A mains converter stores energy on a high-voltage bus between its two stages. Three equal parts in parallel do this job; specify one of them.

1. The bus runs at 400 V, and at up to 425 V for the highest output.
2. The load on the bus is 2,950 W, fed from rectified 50 Hz mains. Total ripple may be 25 V peak to peak at most.
3. The three stand in a row on a 1.6 mm board, 36 mm apart between centres.
4. There is 32.5 mm of height above the board, up to an insulated roof.
5. Each has two board holes of 2.0 mm, 10 mm apart. Below the board there is 3.75 mm to the floor's insulation.
6. Cooling air enters at up to 45 °C and passes along the row.
7. Total need: 60,000 a year.

Ripple sets the capacitance. With three of 390 µF, 2,950 / (2π x 50 x 0.00117 x 400) gives 20 V, inside the 25 V allowed. At 425 V a 450 V rating is the next standard step, so I buy a 105 °C aluminium electrolytic of 390 µF and 450 V.

The 100 Hz current is about 2,950 / (400 x 1.41) = 5.2 A, or 1.7 A in each can. The switching currents of both stages come on top of this and are still to be worked out. The type chosen must be rated for all of them together.

The can is 35 mm across, which leaves about 1 mm between neighbours. It is 25 mm high, which is short for this rating, so supply is to be confirmed. That leaves 7.5 mm free above it for air.

Two snap-in terminals, 10 mm apart, reach 4 mm below the can. They pass the board with 2.4 mm to spare for soldering and stop short of the floor's insulation.

CAD program (FreeCAD, mm):

```python
"""Bulk capacitor."""

import FreeCAD as App
import Part
from FreeCAD import Vector

d, h = 35, 25
lead_d, pins = 1.75, [(5, 0), (-5, 0)]
length, top = 4, 1

can = Part.makeCylinder(d / 2, h)
can = can.makeFillet(1, [e for e in can.Edges if isinstance(e.Curve, Part.Circle)])
leads = [
    Part.makeCylinder(lead_d / 2, length + top, Vector(x, y, -length))
    for x, y in pins
]

result = can.multiFuse(leads).removeSplitter()
Part.show(result)
```
